A robot's forearm rolls on this hollow shaft, which carries the wrist and load at its front end. Positions are in mm along its axis, forward from the elbow joint.

- Taper roller bearings: 110 × 170, from −156 to −118, with a 2.8 shim in front; 160 × 220, from 140 to 178.
- Drive wheel: bore 108, from −225 to −185, shrunk on, with a 20 × 12 × 36 key. A loose ring fills the gap to the rear bearing. Behind the wheel, a nut M105 × 2, 21 wide.
- Seals: 100 shaft at −262 to −250; 220 shaft at 187 to 202. The housing ends at 205.
- Front joint at 665: an aluminium flange 26 thick with a 175.96 spigot 6 long, fourteen M10 × 50 screws with 2 mm washers on a 204 circle, 22.5° apart, and in the gap at the left an 8 mm dowel at radius 101.
- A 14 mm cable bundle passes through and twists ±300°.
- On top: at 217 an 8 mm gauge pin, 12 deep, which zeroes the axis; at 643 an M8 thread, 12 deep.
- Bending 4.1 kN m at the front bearing, static; torque 2.6 kN m at peak.
- Number needed: 1,500 a year.

Bearings, wheel, nut and seals already fix a row of steps on the outside. What remains is the wall inside them and the arm in front.

Ductile iron, sand-cast round one core, gives a stiff hollow piece without boring nearly a metre of solid metal. The core follows the journals, so that the wall behind the front seal is about 20 mm as cast: the bore is 78 mm at the tail, widens to 176 mm inside the cone and is 160 mm in the front tube. The seat of the front seal, up to 49 mm thick, and the 33 mm collar freeze last, so each needs a feeder. Even the tail leaves the cables ample room to twist.

The section most stressed in bending lies just behind the front bearing, 142 mm outside and 117 mm inside. It carries about 3.7 kN m, which gives 3.7 × 10⁶ / 151,000 = 25 MPa. That leaves a wide margin for acceleration.

In front of the housing a cone narrows from 236 mm to the tube, which ends in a 226 mm collar with a 176 mm pilot bore and fourteen M10 threads. All journals are turned in one chucking, so both bearings share one axis. A 2 × 6 mm taper leads the large seal on.

The tail has a 2 × 6 mm taper too, from −264 to −258, and starts at 96 mm. With only a 0.8 mm chamfer it would start at 98.4 mm, about the width of the 100 mm seal's relaxed lip, and could fold it. The lip runs at about −254, clear of the taper. The gauge pin's hole is drilled 7.8 mm, 14 deep, and reamed to 8 H7, 12 deep. A hole that is only drilled can come out 0.1 mm wide; at a radius of 118 mm, that play would shift the axis's zero by 0.05°.

CAD program (CadQuery, mm):

```python
"""Forearm shaft."""

import math
import cadquery as cq

PITCH = {4: 0.7, 5: 0.8, 6: 1, 8: 1.25, 10: 1.5, 12: 1.75, 16: 2}
LEAD_IN = 0.8
DRILL_POINT = 140
SHRINK = 0.09
JOURNAL_PRESS = 0.02
SMALL_BEARING = 60


def polar(radius, angle, centre=(0, 0)):
    return centre[0] + radius * math.cos(math.radians(angle)), centre[1] + radius * math.sin(math.radians(angle))


def circle_of(count, radius, start=0, centre=(0, 0)):
    return [polar(radius, start + 360 * k / count, centre) for k in range(count)]


def oblong(u0, u1, v0, v1, radius=0):
    return [(u0, v0, radius), (u1, v0, radius), (u1, v1, radius), (u0, v1, radius)]


def journal(bearing):
    bore, outer, _ = bearing
    return bore + JOURNAL_PRESS / (1 + (outer < SMALL_BEARING))


DOWEL = (8, 20)
GAUGE_PIN = (8, 12)  # diameter and depth of the reamed hole for the pin that zeroes the axis

# A bearing, seal, washer or nut is (bore, outer, width)
TUBE_SEAL = (100, 120, 12)
BARREL_FRONT = 205
FRONT_BEARING = (160, 220, 38)
FRONT_SEAL = (220, 250, 15)
REAR_BEARING, REAR_BEARING_X = (110, 170, 38), -156
SHIM_4 = (110.4, 122, 2.8)  # ground to suit: with the nut tight, it sets the preload of both bearings
WHEEL_4_BORE = 108
WHEEL_4_KEY = (20, 12, 36, 7.5)
WHEEL_4_SEAT = (*WHEEL_4_KEY[:2], WHEEL_4_KEY[2] + WHEEL_4_KEY[0], WHEEL_4_KEY[3])  # its round ends lie beyond the square key
FOREARM_NUT = (105, 140, 21)
TUBE_RADIUS = 90
TUBE_BORE = 160
COLLAR_RADIUS = 113
COLLAR_X = 665
SPINE_HALF = 28
COLLAR_PILOT, COLLAR_PILOT_DEPTH, COLLAR_GRIP = 176, 6, 26
COLLAR_HOLES, COLLAR_DOWEL, COLLAR_TAP = circle_of(16, 102, 11.25)[1:-1], [(101, 0)], (8, 12, PITCH[8])
COLLAR_WASHER = (10.5, 20, 2)  # hardened; tightened to 50 N m, a screw presses the aluminium with 140 MPa
COLLAR_SCREW = (10, 50)  # size and length
FOREARM_SHOULDER, FOREARM_CONE = BARREL_FRONT + 3, 118
SHIM_4_SEAT, SEAL_LEAD_IN = REAR_BEARING_X + REAR_BEARING[2] + SHIM_4[2], (2, 6)
FOREARM_LUG = [(90, oblong(212, 258, 42, 64, 4)), (114, oblong(213, 250, 44, 62, 3))]
FOREARM_STEPS = [(TUBE_SEAL[0], -264, -247), (FOREARM_NUT[0], -247, -220), (WHEEL_4_BORE + SHRINK, -220, -183), (journal(REAR_BEARING), -183, SHIM_4_SEAT), (124, SHIM_4_SEAT, 40),
                 (142, 40, 130), (journal(FRONT_BEARING), 130, 178), (184, 178, 183), (FRONT_SEAL[0], 183, FOREARM_SHOULDER)]
PILOT_FLOOR = COLLAR_X - COLLAR_PILOT_DEPTH - 1
FOREARM_BORE = [(39, -280), (39, -126), (46, -100), (46, 28), (54, 54), (54, 116), (62, 142), (66, 190), (88, 240), (TUBE_BORE / 2, 340),
                (TUBE_BORE / 2, PILOT_FLOOR)]  # radius, x: it follows the journals, so that the wall behind the front seal is about 20 as cast
FOREARM_SPINE = [(292, 100, 8), (304, 101, 22), (330, 101, SPINE_HALF), (570, 99, SPINE_HALF), (632, 110, SPINE_HALF)]  # x, y, half width
TURNING = cq.Plane(origin=(0, 0, 0), xDir=(0, 0, -1), normal=(0, -1, 0))  # local x is the radius, local y runs along the shaft


def rounded_corners(outline):
    """Each corner as the start, middle and end of its arc."""
    for before, corner, after in zip(outline[-1:] + outline, outline, outline[1:] + outline[:1]):
        here, radius = cq.Vector(*corner[:2]), corner[2] if len(corner) > 2 else 0
        if not radius:
            yield here, None, here
            continue
        a, b = (cq.Vector(*before[:2]) - here).normalized(), (cq.Vector(*after[:2]) - here).normalized()
        half = math.acos(a.dot(b)) / 2
        centre = here + (a + b).normalized() * (radius / math.sin(half))
        yield here + a * (radius / math.tan(half)), centre - (a + b).normalized() * radius, here + b * (radius / math.tan(half))


def sketch(outline, workplane):
    """A closed outline of (u, v) or (u, v, corner radius)."""
    corners = list(rounded_corners(outline))
    first = corners[0][2]
    drawn = workplane.moveTo(first.x, first.y)
    for start, middle, end in corners[1:] + corners[:1]:
        drawn = drawn.lineTo(start.x, start.y)
        if middle is not None:
            drawn = drawn.threePointArc((middle.x, middle.y), (end.x, end.y))
    return drawn.close()


def turned(profile):
    """A profile of (radius, x) revolved about the shaft's axis."""
    return sketch(profile, cq.Workplane(TURNING)).revolve(360, (0, 0), (0, 1))


def lofted(sections):
    """A ruled body through closed outlines."""
    return cq.Workplane(obj=cq.Solid.makeLoft([section.val() for section in sections], True))


def drilled(workplane, d, depth, pitch=0):
    """Tools for blind holes at the workplane's points; with a pitch they are tapped, else reamed."""
    drill = round(d - pitch + 0.01, 1) if pitch else d - 0.2
    drill_depth = depth + (math.ceil(2 * pitch) if pitch else 2)
    point = drill / 2 / math.tan(math.radians(DRILL_POINT / 2))
    tool = (
        cq.Workplane("XZ")
        .polyline([(0, 0), (d / 2, 0), (d / 2, -depth), (drill / 2, -depth), (drill / 2, -drill_depth), (0, -drill_depth - point)])
        .close()
        .revolve(360, (0, 0), (0, 1))
        .val()
    )
    return workplane.eachpoint(lambda loc: tool.moved(loc), True)


def forearm_journals():
    """The outer contour; a taper leads each of the two seals on."""
    (d, start, end), (rise, run) = FOREARM_STEPS[-1], SEAL_LEAD_IN
    tail_d, tail_end, tail_start = FOREARM_STEPS[0]
    points = [(tail_d / 2 - rise, tail_end), (tail_d / 2, tail_end + run), (tail_d / 2, tail_start)]
    for (before, _, _), (step_d, x0, x1) in zip(FOREARM_STEPS, FOREARM_STEPS[1:-1]):
        if step_d - before > 2 * LEAD_IN + 1:
            points += [(step_d / 2 - LEAD_IN, x0), (step_d / 2, x0 + LEAD_IN)]
        else:
            points.append((step_d / 2, x0))
        points.append((step_d / 2, x1))
    return points + [(d / 2 - rise, start), (d / 2, start + run), (d / 2, end)]


# Journals, cone, tube and collar
part = turned([
    (0, FOREARM_STEPS[0][1]), *forearm_journals(),
    (FOREARM_CONE, FOREARM_SHOULDER), (FOREARM_CONE, 226, 20), (TUBE_RADIUS + 5, 330, 300), (TUBE_RADIUS + 2, 620, 8),
    (COLLAR_RADIUS, 630, 4), (COLLAR_RADIUS, COLLAR_X), (0, COLLAR_X),
])

# Spine and lug
spine = lofted([
    sketch([(80, -half), (y - 1, -half, 3), (y, 0), (y - 1, half, 3), (80, half)], cq.Workplane("YZ", origin=(x, 0, 0)))
    for x, y, half in FOREARM_SPINE
])
lug = lofted([sketch(outline, cq.Workplane("XY", origin=(0, 0, z))) for z, outline in FOREARM_LUG])
part = part.union(spine).union(lug)

# Bore, with the collar's pilot
pilot = COLLAR_PILOT / 2
part = part.cut(turned([
    (0, FOREARM_BORE[0][1]), *FOREARM_BORE,
    (pilot, PILOT_FLOOR), (pilot, COLLAR_X - LEAD_IN), (pilot + LEAD_IN, COLLAR_X), (0, COLLAR_X),
]))

# A DIN 6885 pocket
part = part.cut(
    cq.Workplane("XZ", origin=(-203.5, WHEEL_4_BORE / 2, 0))
    .slot2D(WHEEL_4_SEAT[2], WHEEL_4_SEAT[0])
    .extrude(WHEEL_4_SEAT[3], both=True)
)

# Holes in the collar's face
size, length = COLLAR_SCREW
tap_depth = math.ceil(length - COLLAR_GRIP - COLLAR_WASHER[2] + 1.5 * PITCH[size])
collar_face = cq.Workplane("YZ", origin=(COLLAR_X, 0, 0))
part = part.cut(drilled(collar_face.pushPoints(COLLAR_HOLES), size, tap_depth, PITCH[size]))
part = part.cut(drilled(collar_face.pushPoints(COLLAR_DOWEL), DOWEL[0], DOWEL[1] / 2 + 1))

# Holes from above
part = part.cut(drilled(cq.Workplane("XY", origin=(COLLAR_X - 22, 0, COLLAR_RADIUS)), *COLLAR_TAP))
part = part.cut(drilled(cq.Workplane("XY", origin=(FOREARM_SHOULDER + 9, 0, FOREARM_CONE)), *GAUGE_PIN))

result = part
```
